Design the screw closure for a reusable laboratory bottle, 100,000 a year. It has to seal without a separate liner.

Interfaces, measured down from the bottle's rim:
- Neck thread GL45 to DIN 168-1, right hand, pitch 4 mm, from 8.4 to 21.2 mm. A collar then slopes outward, 4.8 mm down for 3.5 mm out.
- Mouth 30 ±0.2 mm, its inner edge rounded 1.2 mm. The rim is flat and free from 32.4 to 36 mm across.
- Outside that sits a pouring ring, 41.6 mm across and standing 1.8 mm above the rim. The cap must pass over it and not touch it.

Use:
- Tightened by hand to 2 N·m, at worst 2.9, sometimes with wet gloves.
- Leaktight with the full bottle lying down.
- Vents when half a turn loose, in steam at 121 °C.
- Touched by water, ethanol and bleach.

Sealing and stopping are separate jobs here, because a thin lip alone wouldn't stop the cap before its ceiling met the pouring ring. A lip 0.5 mm thick enters the mouth and is squeezed 0.15 mm a side, with a 15 degree cone at its tip to centre it. A seat 1.1 mm wide, with rounded edges, then lands on the flat rim and takes the rest of the torque, about 280 N at a friction of 0.25. The 2.2 mm top sees some 18 MPa from that.

The lip reaches 1.9 mm into the mouth, so half a turn, 2 mm, frees it and lets air out along the thread. The ceiling is 3 mm above the rim, 1.2 mm clear of the pouring ring. The skirt ends 20.6 mm below the rim, about 1.5 mm from the collar at the nearest point.

PP bears the steam and lets lip, seat and thread be one injection moulding, with a core that unscrews and a gate in a dimple on top. Forty ribs, 0.7 mm high, give wet gloves a hold. The smooth band below them is the thickest section, at 3.8 mm, and will govern cooling.

The model, in build123d:

```python
"""Cap. z = 0 is the skirt's edge."""

from math import radians, tan
from build123d import *

THREAD_D = 45
BORE_R = 15
MOUTH_ROUND = 1.2
CAP_ROUND, DRAFT = 2.5, 1
BAND_R, BAND_H, SKIRT_R = 26.4, 5.5, 25.1
RIBS, RIB_R, RIB_H, RIB_ROOT = 40, 1.1, 0.7, 0.8
CEILING, HEADROOM = 23.6, 3  # GL45 cap: its depth, and the room over the rim when it seals
CAP_TOP, CAP_LEAD, CEILING_ROUND, ROOT = 2.2, 1.5, 0.6, 0.6
LIP_T, LIP_LEAD, LIP_CONE, LIP_ROUND, LIP_ROOT = 0.5, 0.7, 15, 0.15, 0.3
SQUEEZE = 0.15  # radial, of the lip in the GL45 mouth
SEAT_R, SEAT_T, SEAT_ROUND = 17, 1.1, 0.4  # on the flat of the rim, inside the pouring ring
GATE_R, GATE_DEPTH = 2, 0.3  # dimple for the gate's scar
THREAD_R = THREAD_D / 2
CAP_H, SEAL_Z = CEILING + CAP_TOP, CEILING - HEADROOM
SLOPE = tan(radians(DRAFT))
ON_FLOOR = (Align.CENTER, Align.CENTER, Align.MIN)


def half_section(corners):
    """A closed outline in the XZ plane; a third number rounds that corner."""
    with BuildSketch(Plane.XZ) as section:
        with BuildLine():
            Polyline([corner[:2] for corner in corners], close=True)
        make_face()
        for r, z, *radius in corners:
            if radius:
                fillet(section.vertices().sort_by_distance((r, z, 0))[0], radius[0])
    return section.sketch


grip_h = CAP_H - BAND_H
crest_r = SKIRT_R + RIB_H
# The lip's knee bears on the bore where the mouth's rounded edge ends, and a cone under it leads in
knee_r, knee_z = BORE_R + SQUEEZE, SEAL_Z - MOUTH_ROUND
tip_r, tip_z = knee_r - LIP_LEAD * tan(radians(LIP_CONE)), knee_z - LIP_LEAD
back_r = knee_r - LIP_T
seat_in, seat_out = SEAT_R - SEAT_T / 2, SEAT_R + SEAT_T / 2
with BuildSketch() as grip:
    Circle(SKIRT_R)
    with PolarLocations(crest_r - RIB_R, RIBS):
        Circle(RIB_R)
    fillet([v for v in grip.vertices() if abs(Vector(v).length - SKIRT_R) < 1e-3], RIB_ROOT)
grip_top = scale(grip.sketch, 1 - grip_h * SLOPE / SKIRT_R)
with BuildPart() as cap:
    # Smooth band, and the ribbed grip above it
    Cone(BAND_R, BAND_R - BAND_H * SLOPE, BAND_H, align=ON_FLOOR)
    loft([Pos(0, 0, BAND_H) * grip.sketch, Pos(0, 0, CAP_H) * grip_top], ruled=True)
    # The top: rounded across the ribs, with a dimple in the middle
    revolve(half_section([
        (0, CAP_H - GATE_DEPTH), (GATE_R, CAP_H - GATE_DEPTH), (GATE_R + GATE_DEPTH, CAP_H), (crest_r, CAP_H, CAP_ROUND),
        (crest_r, CAP_H / 2), (BAND_R, CAP_H / 2), (BAND_R, CAP_H + 1), (0, CAP_H + 1)]), Axis.Z, mode=Mode.SUBTRACT)
    # The inside
    revolve(half_section([
        (0, CEILING), (back_r - (CEILING - tip_z) * SLOPE, CEILING, ROOT),
        (back_r, tip_z), (tip_r, tip_z, LIP_ROUND),  # sealing lip
        (knee_r, knee_z), (knee_r + (CEILING - knee_z) * SLOPE, CEILING, LIP_ROOT),
        (seat_in - HEADROOM * SLOPE, CEILING, LIP_ROOT), (seat_in, SEAL_Z, SEAT_ROUND),  # seat
        (seat_out, SEAL_Z, SEAT_ROUND), (seat_out + HEADROOM * SLOPE, CEILING, ROOT),
        (THREAD_R, CEILING, CEILING_ROUND), (THREAD_R, CAP_LEAD),  # GL45 cap thread
        (THREAD_R + CAP_LEAD, 0), (0, 0)]), Axis.Z, mode=Mode.SUBTRACT)

result = cap.part
```
